Output half of a reducer's rotating carrier. Heights run from the output face, angles from the line through two cranks.

- Arm: six M14 screws on an 85 mm circle at 50, 90, 130, 230, 270, 310 degrees; 30 mm spigot, 10 long.
- Cover: seats at height 46 over those places, with two 10 mm taper pins (90, 270) and four M10 screws.
- Discs orbit by 1.3 mm between 26 and 46. Their windows there: 24 mm at 90 and 270; the others 25 mm, flattened 11.3 mm from centre toward the cranks.
- 34 balls, 9.5 mm, on a 130 mm circle at height 19; 40 degree contact from the output side.
- Crank bearing cups, 35 mm, at 36 mm radius, backs at 13.25; 7 mm grease caps below. A third cap, 30 mm, closes the centre hole from 10 to 17.
- Lip seal for 135 mm, heights 3 to 11.
- Plugged grease drain, M10 x 1.
- 1,029 N m; tilting 3,340 N m.
- 6,000 yearly.

Torque from the cover has to pass through the discs' windows, so six posts stand on the flange in one piece with it. They are 2 mm smaller than the windows all round, which leaves 0.7 mm when the discs orbit. Each has a 1 mm root radius.

C45 is forged with two bosses, turned, and the posts are milled from the bosses. Only the raceway and the seal land are induction-hardened; they are ground with the cover pinned on, so that the whole carrier runs on one axis.

The raceway's 4.95 mm radius fits the 9.5 mm balls closely, and its shoulder rises to 128 mm for the high tilting load. A 30 degree cone from 131 mm leads the seal onto its land.

In each crank bore a shoulder with a 30 mm hole carries the cup above and stops the cap below. A channel 4 mm deep takes old grease from the centre hole to the drain.

The model, in build123d:

```python
"""Output flange."""

from math import cos, radians, sin, sqrt, tan
from build123d import *

CRANK_RADIUS = 36
BAND_WIDTH = 20
CENTRE_HOLE_D = 30
CHAMFER = 0.5
ROOT_RADIUS = 0.8
RELIEF_DEPTH = 0.3
BALL_D = 9.5
BALL_CIRCLE_D = 130
CONTACT_ANGLE = 40
RACE_RADIUS = 4.95
BALL_INSET = 7  # from the flange's upper face, where the discs' band begins, to the ball centres
RACE_SHOULDER_D = 128  # keeps the balls' contact on the raceway in an emergency stop
HOUSING_LIFT = 1  # the output face stands proud of the housing
BAND_START = 25
FLANGE_HEIGHT = HOUSING_LIFT + BAND_START
SEAL_LAND_D = 135  # hardened and plunge-ground
SEAL_LAND_HEIGHT = 12
SEAL_LEAD_D = 131  # the cone begins inside the seal's free lip
SEAL_LEAD_ANGLE = 30
COVER_THICKNESS = 19
FACE_RECESS_DEPTH = 0.5
POST_CIRCLE_D = 85
POST_SPREAD = 40
POST_CLEARANCE = 2  # all round in the disc's window
POST_ROOT_RADIUS = 1
SCREW_D = 10  # ISO 4762 M10 x 20, grade 12.9, tightened to 65 N m with locking compound
SCREW_TAP_DRILL = 8.5
SCREW_THREAD_DEPTH = 16.5
SCREW_DRILL_DEPTH = 19
DOWEL_D = 10  # ISO 8736 taper pin with a pulling thread, at its small end
DOWEL_TAPER = 1 / 50
DOWEL_DRIVE = 1  # driven this far past its first grip
DOWEL_LENGTH = 26
DOWEL_SINK = 4.5
DOWEL_HOLE_DEPTH = 16  # 4 past the pin's tip, so that the thinnest pin still draws tight
DOWEL_DRILL_D = 9.8
DOWEL_DRILL_DEPTH = 17
OUTPUT_THREAD_D = 14  # six M14 for the robot's arm
OUTPUT_THREAD_DEPTH = 17
OUTPUT_TAP_DRILL = 12
OUTPUT_DRILL_DEPTH = 20.5
DRILL_POINT = 140
DRAIN_RADIUS = 24
DRAIN_THREAD_D = 10  # pipe plug DIN 906, M10 x 1; its taper is drawn straight
DRAIN_PITCH = 1
DRAIN_THREAD_DEPTH = 12
DRAIN_CHANNEL_WIDTH = 8  # from the centre hole, under the lower disc
DRAIN_CHANNEL_DEPTH = 4
ROUND_WINDOW_D = 24
FLAT_WINDOW_D = 25
WINDOW_FLAT = 11.3  # from the window's centre
WINDOW_FLAT_TILT = 10
WINDOW_CORNER = 7
WASHER_THICKNESS = 1
CUP_D = 35  # bearing 30202, 15 x 35 x 11.75
CUP_PRESS = 0.015  # in N6 bores, so that a reversing torque cannot shift the cups
CUP_BORE_D = CUP_D - CUP_PRESS
CUP_ABUTMENT_D = 30  # bore of the shoulder behind the cup
TAPER_WIDTH = 11.75
BORE_CLIP_THICKNESS = 1.5
CLIP_PLAY = 0.1
CAP_WIDTH = 7
CRANK_CAP_SINK = 1
CENTRE_CAP_SINK = 10  # leaves the pilot bore free for the arm's spigot
CENTRE_RIB_D = 26
CENTRE_RIB_WIDTH = 3
PILOT_RELIEF_WIDTH = 1.2
BAND_BOTTOM = FLANGE_HEIGHT
BAND_TOP = BAND_BOTTOM + BAND_WIDTH
COVER_TOP = BAND_TOP + COVER_THICKNESS
DOWEL_TOP = COVER_TOP - FACE_RECESS_DEPTH - DOWEL_SINK
LOWER_CUP_SEAT = BAND_BOTTOM - WASHER_THICKNESS - TAPER_WIDTH
CRANK_CAP_SEAT = CRANK_CAP_SINK + CAP_WIDTH
CENTRE_CAP_SEAT = CENTRE_CAP_SINK + CAP_WIDTH
SEAL_LEAD_HEIGHT = (SEAL_LAND_D - SEAL_LEAD_D) / 2 / tan(radians(SEAL_LEAD_ANGLE))
BORE_CLIP_GROOVE_WIDTH = BORE_CLIP_THICKNESS + CLIP_PLAY
ON_BASE = (Align.CENTER, Align.CENTER, Align.MIN)
UNDER_TOP = (Align.CENTER, Align.CENTER, Align.MAX)


def polar(radius, angle):
    return radius * cos(radians(angle)), radius * sin(radians(angle))


CRANK_PLACES = [(CRANK_RADIUS, 0), (-CRANK_RADIUS, 0)]
DOWEL_ANGLES = [90, 270]
SCREW_ANGLES = [angle + side * POST_SPREAD for angle in DOWEL_ANGLES for side in (-1, 1)]
DOWEL_PLACES = [polar(POST_CIRCLE_D / 2, angle) for angle in DOWEL_ANGLES]
SCREW_PLACES = [polar(POST_CIRCLE_D / 2, angle) for angle in SCREW_ANGLES]
FLAT_ANGLES = [angle + 180 - side * WINDOW_FLAT_TILT for angle in DOWEL_ANGLES for side in (-1, 1)]
DRAIN_PLACE = (0, DRAIN_RADIUS)
RACE_OFFSET_R, RACE_OFFSET_Z = polar(RACE_RADIUS - BALL_D / 2, CONTACT_ANGLE)
INNER_RACE_R = BALL_CIRCLE_D / 2 + RACE_OFFSET_R - RACE_RADIUS
INNER_RACE_START = BALL_INSET - RACE_OFFSET_Z
INNER_RACE_END = INNER_RACE_START + sqrt(RACE_RADIUS**2 - (INNER_RACE_R + RACE_RADIUS - RACE_SHOULDER_D / 2) ** 2)


def dowel_seat(height):
    """The radius of the taper pins' holes at this height above the output face."""
    return (DOWEL_D + (height - DOWEL_TOP + DOWEL_LENGTH - DOWEL_DRIVE) * DOWEL_TAPER) / 2


def windows(inset=0):
    """The discs' six windows; with an inset, the carrier's posts that pass through them."""
    with BuildSketch(mode=Mode.PRIVATE) as flatted:
        Circle(FLAT_WINDOW_D / 2 - inset)
        with Locations((WINDOW_FLAT - inset, 0)):
            Rectangle(FLAT_WINDOW_D, FLAT_WINDOW_D, align=(Align.MIN, Align.CENTER), mode=Mode.SUBTRACT)
        fillet(flatted.vertices().group_by(Axis.X)[-1], WINDOW_CORNER - inset)
    with BuildSketch(mode=Mode.PRIVATE) as pattern:
        with Locations(DOWEL_PLACES):
            Circle(ROUND_WINDOW_D / 2 - inset)
        with Locations([Location(place, angle) for place, angle in zip(SCREW_PLACES, FLAT_ANGLES)]):
            add(flatted.sketch)
    return pattern.sketch


def drilled(diameter, depth, drill_d=None, drill_depth=None, taper=0):
    """A blind hole down from z = 0, with a chamfered mouth and the drill's point; a tapped or ground one has its drill's size below."""
    drill_d, drill_depth = drill_d or diameter, drill_depth or depth
    steps = [((diameter - taper * depth) / 2, -depth), (drill_d / 2, -depth)] if drill_depth > depth else []
    point = drill_d / 2 / tan(radians(DRILL_POINT / 2))
    with BuildPart(mode=Mode.PRIVATE) as hole:
        with BuildSketch(Plane.XZ):
            Polygon((0, 0), (diameter / 2 + CHAMFER, 0), ((diameter - taper * CHAMFER) / 2, -CHAMFER), *steps, (drill_d / 2, -drill_depth), (0, -drill_depth - point), align=None)
        revolve()
    return hole.part


def bored(diameter, bottom, top, lead=CHAMFER):
    """A through hole between two faces, chamfered at both."""
    with BuildPart(mode=Mode.PRIVATE) as hole:
        with BuildSketch(Plane.XZ):
            Polygon((0, bottom), (diameter / 2 + lead, bottom), (diameter / 2, bottom + lead), (diameter / 2, top - lead), (diameter / 2 + lead, top), (0, top), align=None)
        revolve()
    return hole.part


def seated(diameter, depth):
    """A flat-bottomed seat down from z = 0, with a chamfered mouth."""
    with BuildPart(mode=Mode.PRIVATE) as hole:
        with BuildSketch(Plane.XZ):
            Polygon((0, 0), (0, -depth), (diameter / 2, -depth), (diameter / 2, -CHAMFER), (diameter / 2 + CHAMFER, 0), align=None)
        revolve()
    return hole.part


def corners(sketch, *points):
    """The vertices of a sketch at these points."""
    return [sketch.vertices().sort_by_distance((*point, 0))[0] for point in points]


land, shoulder = SEAL_LAND_D / 2, RACE_SHOULDER_D / 2
race_start, race_end = (INNER_RACE_R, FLANGE_HEIGHT - INNER_RACE_START), (shoulder, FLANGE_HEIGHT - INNER_RACE_END)
with BuildPart(mode=Mode.PRIVATE) as centre_bore:
    add(bored(CENTRE_HOLE_D, 0, FLANGE_HEIGHT))
    with Locations((0, 0, CENTRE_CAP_SEAT)):
        Cylinder(CENTRE_HOLE_D, CENTRE_RIB_WIDTH, align=ON_BASE, mode=Mode.SUBTRACT)
        Cylinder(CENTRE_RIB_D / 2, CENTRE_RIB_WIDTH, align=ON_BASE)
        Cylinder(CENTRE_HOLE_D / 2 + RELIEF_DEPTH, PILOT_RELIEF_WIDTH, align=UNDER_TOP)
# A shoulder in each crank bore carries the bearing's cup above and stops the sealing cap below
with BuildPart(mode=Mode.PRIVATE) as crank_bore:
    add(seated(CUP_D, CRANK_CAP_SEAT), rotation=(180, 0, 0))
    Cylinder(CUP_ABUTMENT_D / 2, FLANGE_HEIGHT, align=ON_BASE)
    with Locations((0, 0, FLANGE_HEIGHT)):
        add(seated(CUP_BORE_D, FLANGE_HEIGHT - LOWER_CUP_SEAT))
    with Locations((0, 0, LOWER_CUP_SEAT)):
        Cylinder(CUP_D / 2 + RELIEF_DEPTH, BORE_CLIP_GROOVE_WIDTH, align=ON_BASE)
with BuildPart(mode=Mode.PRIVATE) as drain:
    with BuildSketch(Plane.XY.offset(FLANGE_HEIGHT)):
        SlotCenterPoint((0, DRAIN_RADIUS / 2), DRAIN_PLACE, DRAIN_CHANNEL_WIDTH)
    extrude(amount=-DRAIN_CHANNEL_DEPTH)
    fillet(drain.edges().group_by(Axis.Z)[0], POST_ROOT_RADIUS)
    with Locations(DRAIN_PLACE):
        Cylinder((DRAIN_THREAD_D - DRAIN_PITCH) / 2, FLANGE_HEIGHT, align=ON_BASE)
        add(seated(DRAIN_THREAD_D, DRAIN_THREAD_DEPTH), rotation=(180, 0, 0))
with BuildPart() as flange:
    with BuildSketch(Plane.XZ) as section:
        with BuildLine():
            Polyline(race_start, (INNER_RACE_R, FLANGE_HEIGHT), (0, FLANGE_HEIGHT), (0, 0), (SEAL_LEAD_D / 2, 0), (land, SEAL_LEAD_HEIGHT),
                     (land, SEAL_LAND_HEIGHT), (shoulder, SEAL_LAND_HEIGHT), race_end)
            RadiusArc(race_end, race_start, RACE_RADIUS)
        make_face()
        chamfer(corners(section, (INNER_RACE_R, FLANGE_HEIGHT), (land, SEAL_LAND_HEIGHT)), CHAMFER)
        fillet(corners(section, (shoulder, SEAL_LAND_HEIGHT)), ROOT_RADIUS)
    revolve()
    # Six posts carry the cover
    extrude(Pos(Z=FLANGE_HEIGHT) * windows(POST_CLEARANCE), amount=BAND_WIDTH, dir=(0, 0, 1))
    chamfer(flange.edges().group_by(Axis.Z)[-1], CHAMFER)
    floor = flange.faces().filter_by(Plane.XY).sort_by_distance((0, 0, FLANGE_HEIGHT))[0]
    fillet(floor.inner_wires().edges(), POST_ROOT_RADIUS)
    add([centre_bore.part, drain.part], mode=Mode.SUBTRACT)
    with Locations(CRANK_PLACES):
        add(crank_bore.part, mode=Mode.SUBTRACT)
    screw_hole = drilled(SCREW_D, SCREW_THREAD_DEPTH, SCREW_TAP_DRILL, SCREW_DRILL_DEPTH)
    dowel_hole = drilled(2 * dowel_seat(BAND_TOP), DOWEL_HOLE_DEPTH, DOWEL_DRILL_D, DOWEL_DRILL_DEPTH, DOWEL_TAPER)
    output_hole = drilled(OUTPUT_THREAD_D, OUTPUT_THREAD_DEPTH, OUTPUT_TAP_DRILL, OUTPUT_DRILL_DEPTH)
    with Locations([(*place, BAND_TOP) for place in SCREW_PLACES]):
        add(screw_hole, mode=Mode.SUBTRACT)
    with Locations([(*place, BAND_TOP) for place in DOWEL_PLACES]):
        add(dowel_hole, mode=Mode.SUBTRACT)
    with Locations(SCREW_PLACES + DOWEL_PLACES):
        add(output_hole, rotation=(180, 0, 0), mode=Mode.SUBTRACT)

result = flange.part
```
